Glued magnets on a motor's rotor need something to hold them if the glue lets go. There are 20 of them, 23 g each, in two rows of ten. Together they make a drum of 67 mm diameter, 120 mm long from the datum at its front end, with their mass at about 32 mm radius. The rotor turns at 3,350 rpm and reaches 100 °C.

The stator's bore is 68.5 mm over the same 120 mm, and at least 0.4 mm of running clearance must remain. During assembly the stator is slid over the drum and may scrape along it. What you add must neither carry eddy currents nor short the magnetic field. 600 rotors a year.

There is 0.75 mm between magnets and stator, and every tenth used is lost to the running gap. A steel sleeve would carry eddy currents, so I wind resin-wetted glass tape on the magnets under tension and cure it there. It needs no fit of its own, since it takes the drum's shape.

The band is 0.25 thick, 67.5 outside, and leaves 0.5 of running gap. It covers the full 120 mm, so the stator meets tape along the whole length of the magnets when it goes over.

At 3,350 rpm, or 351 rad/s, one row of ten magnets pulls the band with 10 x 0.023 x 0.032 x 351² / 2π = 144 N. Over 60 x 0.25 = 15 mm² that is about 10 MPa, low for glass tape even without help from the glue.

CAD program (build123d, mm):

```python
"""Magnet band. Glass tape, wound wet: it keeps the magnets on, and shields them as the stator goes over."""

from build123d import *

CORE_L = 120
MAGNET_T = 3.5
MAGNET_FLOOR = 30
BAND_T = 0.25
LOW = (Align.CENTER, Align.CENTER, Align.MIN)
CUT = Mode.SUBTRACT


def rounds(z, *steps, mode=Mode.ADD):
    """Cylinders on the z axis, one after the other from z; each step is (diameter, z of its end)."""
    for d, end in steps:
        with Locations((0, 0, min(z, end))):
            Cylinder(d / 2, abs(end - z), align=LOW, mode=mode)
        z = end


def ring(outer, inner, length):
    with BuildPart() as part:
        rounds(0, (outer, length))
        rounds(0, (inner, length), mode=CUT)
    return part.part


bore = 2 * (MAGNET_FLOOR + MAGNET_T)

result = ring(bore + 2 * BAND_T, bore, CORE_L)
```
